We need the side wall of a mobile robot's welded chassis, on the side where the battery comes out. Measure x from the wheel axle, positive to the rear, and z from the floor.

- Stands on a floor plate at z 27, between cross walls at x ±252.
- Carries the top plate at z 288: four M5 screws at x ±45 and ±215, 24 mm outside the wall's outer face. Half of about 110 kg rests here.
- The battery, 330 wide and 90 high, slides through with its underside at z 172. Four M5 screws hold its front at x ±176, z 190 and 244.
- A wheel gearbox with a 92 mm flange passes through at x 0, z 75. It moves 12 up and 13 down, and the floor plate has a notch 112 wide for it.
- Swing arm: a 15.7 mm pivot spigot at x 195, z 45, and an M10 limit bolt at x 112, z 58.
- A cable grommet for a 40 mm hole at x 212, z 236.
- Welded to its inner face: a 10 mm pad behind both swing arm holes, which has the limit bolt's thread, and the ends of the battery's two runners. Welded to its outer face: the wheel spring's bracket, 44 wide, at x -100, z 158 to 168.

200 a year, indoors.

A third of the wall is openings, so I cut it from 5 mm S235 by laser and give it a single bend. S235 welds to the rest of the chassis, and 5 mm gives an M5 thread one diameter of length. Threads are cut after welding, when the chassis no longer moves.

The top edge folds outward to 44 mm, because the top plate's screws lie out there; the fold also stiffens the edge over the battery.

The gearbox gets a slot 112 wide, open at the bottom because at full drop the flange reaches z 16, below the wall's foot. Wheel and drive go in from the side. Its round top reaches z 144. At full rise the flange reaches 133, so 11 mm stay free above it. Beside it 8 mm stay, as the swing also carries it 2 mm to the rear.

The battery's window is 334 x 94 mm, 2 mm clear all round. Between slot and window a 26 mm strip remains. The four battery threads sit 9 mm outside the window's edge. The pivot hole is 16 mm and the limit bolt's 12.

The model, in CadQuery:

```python
"""Drawer frame."""

import cadquery as cq

BASE_H = 300
TOP_T = 12
TOP_Z = BASE_H - TOP_T
PLATE_T, FLOOR_Z = 5, 22                                  # welded chassis
BAY_X = 252
BAY_Y = 190
SIDE_FLANGE = 44
TOP_SCREWS = [p for x in (45, 215) for p in ((x, 219), (-x, 219))]  # along one side
GEAR_Z = 236                                              # height of the cable hole
SIDE_WAY_X = 212
SIDE_WAY_D = 40
WHEEL_D = 150
PIVOT_AT = (-195, 45)
SPIGOT_D = 16
LIMIT_AT = (-112, 58)
GEARBOX_FLANGE = 92
BATTERY = (330, 380, 90)
BATTERY_Z = 172
BATTERY_HOLES = (176, 27)
DRAWER_PLAY = 1
AXLE_Z = WHEEL_D / 2
FLOOR_TOP = FLOOR_Z + PLATE_T
CLEAR = {2: 2.4, 3: 3.4, 4: 4.5, 5: 5.5, 6: 6.6, 8: 9, 10: 11}  # clearance holes, ISO 273 medium


def corners(x, y, at=(0, 0)):
    return [(at[0] + u, at[1] + v) for u, v in ((x, y), (-x, y), (-x, -y), (x, -y))]


SIDE_Y = BAY_Y + PLATE_T
BATTERY_MIDDLE = BATTERY_Z + BATTERY[2] / 2
BATTERY_SCREWS = corners(*BATTERY_HOLES, (0, BATTERY_MIDDLE))
SWING_HOLES = ((PIVOT_AT, SPIGOT_D), (LIMIT_AT, CLEAR[10] + 1))


def side_wall(ahead):
    """The wall without the battery's window and threads; its outer face looks toward -y. ahead is the way along x in which the robot's front lies:
    -1 here, which turns the x of swing arm and cable holes, given above as positive to the front, positive to the rear."""
    wall = (
        cq.Workplane("YZ")
        .polyline([
            (-BAY_Y, FLOOR_TOP),
            (-BAY_Y, TOP_Z),
            (-BAY_Y - SIDE_FLANGE, TOP_Z),
            (-BAY_Y - SIDE_FLANGE, TOP_Z - PLATE_T),
            (-SIDE_Y, TOP_Z - PLATE_T),
            (-SIDE_Y, FLOOR_TOP),
        ])
        .close()
        .extrude(BAY_X, both=True)
        .edges(cq.selectors.NearestToPointSelector((0, -SIDE_Y, TOP_Z - PLATE_T)))
        .fillet(PLATE_T)
        .edges(cq.selectors.NearestToPointSelector((0, -BAY_Y, TOP_Z)))
        .fillet(2 * PLATE_T)
    )
    gearbox_slot = (
        cq.Workplane("XZ")
        .center(0, AXLE_Z - 22)
        .slot2D(70 + GEARBOX_FLANGE + 20, GEARBOX_FLANGE + 20, 90)
        .extrude(SIDE_Y + 1)
    )
    wall = wall.cut(gearbox_slot)
    for (x, z), d in (*SWING_HOLES, ((-SIDE_WAY_X, GEAR_Z), SIDE_WAY_D)):
        wall = wall.cut(cq.Workplane("XZ").center(ahead * x, z).circle(d / 2).extrude(SIDE_Y + 1))
    top_holes = (
        cq.Workplane("XY", origin=(0, 0, TOP_Z - PLATE_T))
        .pushPoints([(x, -y) for x, y in TOP_SCREWS])
        .circle(5 / 2)
        .extrude(PLATE_T)
    )
    return wall.cut(top_holes)


battery_window = (
    cq.Workplane("XZ")
    .center(0, BATTERY_MIDDLE)
    .rect(BATTERY[0] + 4 * DRAWER_PLAY, BATTERY[2] + 4 * DRAWER_PLAY)
    .extrude(SIDE_Y + 1)
    .edges("|Y")
    .fillet(4)
)
battery_threads = cq.Workplane("XZ").pushPoints(BATTERY_SCREWS).circle(5 / 2).extrude(SIDE_Y + 1)

frame = side_wall(-1).cut(battery_window).cut(battery_threads)

result = frame
```
